This is the body of a microscope's condenser, above the sample. Depths are from the underside of its mount's flange; x is right.

- Mount: a 59.95 mm ring, 9 deep, with a groove whose lower flank slopes 45°. Two M4 cone-point screws at depth 5 must draw the body up.
- Phase slider: 36 x 9 mm, passes through left to right, underside at 20. A sprung 4 mm ball at x = 6, depth 17.8, clicks into its rear edge, which also has an M3 screw hole at depth 15.5. Two screws in it, 45° either side of front, are adjusted at depth 15.5.
- Iris: 49.9 mm across, depth 26 to 34. Its lever points forward, 6 mm thick (3 beyond radius 32), and swings 56° each way.
- Lens cell: enters from below on an M56 x 1 thread and clamps the iris.

Vessels pass at depth 76. The slider is pushed with 3 N; ethanol is used nearby. 1,000 a year.

Mount, iris and lens must share an axis, so one piece is turned from 6061-T6 bar and anodised. It is 68 mm long, which leaves 8 mm over the tallest vessel, and widens from 68 mm at the bottom to 73 at the top.

The upper socket is 60 mm wide and takes the mount's ring. Two threaded holes 120° apart let the cone points press on the sloping flank, which lifts the barrel against the mount.

The slider's way, 36.1 x 9.1 mm, goes straight through. In front of it and behind it the metal is nearly 18 mm deep, which makes room for ball, spring and screw in the rear. The ball's hole narrows to 3.6 mm at the way, so the ball stays in when the slider is pulled out. Two 5.2 mm holes admit a key to the slider's screws.

From below, a 50 mm bore ends in a shoulder for the iris. A slot 60.5 mm wide in the front stops the lever at 56° each way. A relief behind the M56 thread lets the tool run out.

The part in OpenSCAD (millimetres):

```openscad
// Condenser barrel. z runs up from its lower end, so the depth below the mount's flange is 68 - z; y points to the rear.

$fn = 96;

CONDENSER_H = 68;
SLIDER_Z = 48;
IRIS_Z = 38;
SLIDER_W = 36;
SLIDER_T = 9;
BARREL_SCREWS = [-10, 110];
CENTRING = [-45, -135];
CLICK_X = 6;
CLICK_Z = SLIDER_Z + 2.2;

high = CONDENSER_H;
middle = SLIDER_Z + SLIDER_T / 2;
edge = 0.3;

function barrel_r(z) = 34 + 2.5 * z / CONDENSER_H;

// Places its children with their z pointing outwards.
module radial(angle, r, z) {
    rotate([0, 0, angle]) translate([r, 0, z]) rotate([0, 90, 0]) children();
}

// A hole that goes down from the origin.
module hole(d, depth) {
    translate([0, 0, -depth]) cylinder(d = d, h = depth);
}

module slot(length, width) {
    hull()
        for (x = [-1, 1] * (length - width) / 2)
            translate([x, 0]) circle(d = width);
}

// The turned barrel, with its outside corners broken.
module body() {
    rotate_extrude($fn = 240)
        polygon([
            [28, edge], [28 + edge, 0],
            [barrel_r(0) - edge, 0], [barrel_r(edge), edge],
            [barrel_r(high - edge), high - edge], [barrel_r(high) - edge, high],
            [30 + edge, high], [30, high - edge],
            [30, high - 9.5],
            [15 + edge, high - 9.5], [15, high - 9.5 - edge],
            [15, IRIS_Z + 4 + edge], [15 + edge, IRIS_Z + 4],
            [25, IRIS_Z + 4],
            [25, 11 + edge], [25 + edge, 11],
            [28.5, 11], [28.5, 8], [28, 8]
        ]);
}

// The ticks over the iris slot.
module iris_ticks() {
    r = barrel_r(IRIS_Z + 6);
    for (a = [-42, -30, 3, 42])
        translate([r * sin(a), 0.3 + 0.5 * abs(tan(a)) - r * cos(a), IRIS_Z + 6])
            rotate([90, 0, 0])
                linear_extrude(4) rotate(90) slot(3, 1);
}

difference() {
    body();

    // slider
    translate([-40, -SLIDER_W / 2 - 0.05, SLIDER_Z])
        cube([80, SLIDER_W + 0.1, SLIDER_T + 0.1]);

    // iris slot
    translate([0, -11, IRIS_Z])
        rotate([90, 0, 0])
            linear_extrude(30) slot(60.5, 6.5);

    for (a = CENTRING) radial(a, 37, middle) hole(5.2, 15);
    for (a = BARREL_SCREWS) radial(a, 37, high - 5) hole(4, 8);

    translate([CLICK_X, 37, CLICK_Z]) rotate([-90, 0, 0]) {
        hole(4.1, 18.5);  // the ball runs below the slider's screw holes
        hole(5, 9);
        hole(3.6, 20);  // the lip that keeps the ball in
    }

    iris_ticks();
}
```
